Four of these carry a battery deck 12 mm above a robot's main board, and two of the four also conduct its 1.2 A supply, so 8,000 are used a year. Each joins the underside of the deck, a 1.6 mm circuit board with a copper pad around a 4.4 mm hole and a battery holder lying flat on top. From below, an M3 screw passes the main board and reaches 5.1 mm into the pillar. Pressing a cell home pushes one pillar with 29 N and pulls another with 19 N. The nearest neighbour, a controller board, has its edge 4 mm from the pillar's axis.

A stock turned steel spacer, tinned for soldering, does both jobs: it carries the deck and conducts the current without a wire.

The body is 6 mm in diameter and 12 mm long, which leaves 1 mm to the controller. The pull decides the shoulder. Around the 4.4 mm hole the solder ring measures 13 mm², so 19 N is 1.5 MPa on average. The joint's strength on the copper pad should still be tested.

A pilot of 4.2 mm centres the pillar in its hole while the solder is liquid. It is 1.4 mm long, 0.2 mm less than the deck's thickness, so it can't lift the battery holder. The M3 thread runs right through, and the screw's 5.1 mm is 1.7 diameters of engagement.

The model, in FreeCAD:

```python
"""Pillar, drawn upside down: the shoulder that is soldered to the deck's underside lies on z = 0, and the pilot points down."""

import FreeCAD as App
import Part
from FreeCAD import Vector

PILLAR_H = 12
PILLAR_D = 6
PILLAR_PILOT = (4.2, 1.4)
thread = 3
body = (PILLAR_D, PILLAR_H)
pilot = PILLAR_PILOT

nut = Part.makeCylinder(body[0] / 2, body[1])
nut = nut.fuse(Part.makeCylinder(pilot[0] / 2, pilot[1], Vector(0, 0, -pilot[1])))
nut = nut.cut(Part.makeCylinder(thread / 2, 2 * body[1], Vector(0, 0, -body[1])))

result = nut.removeSplitter()
Part.show(result)
```
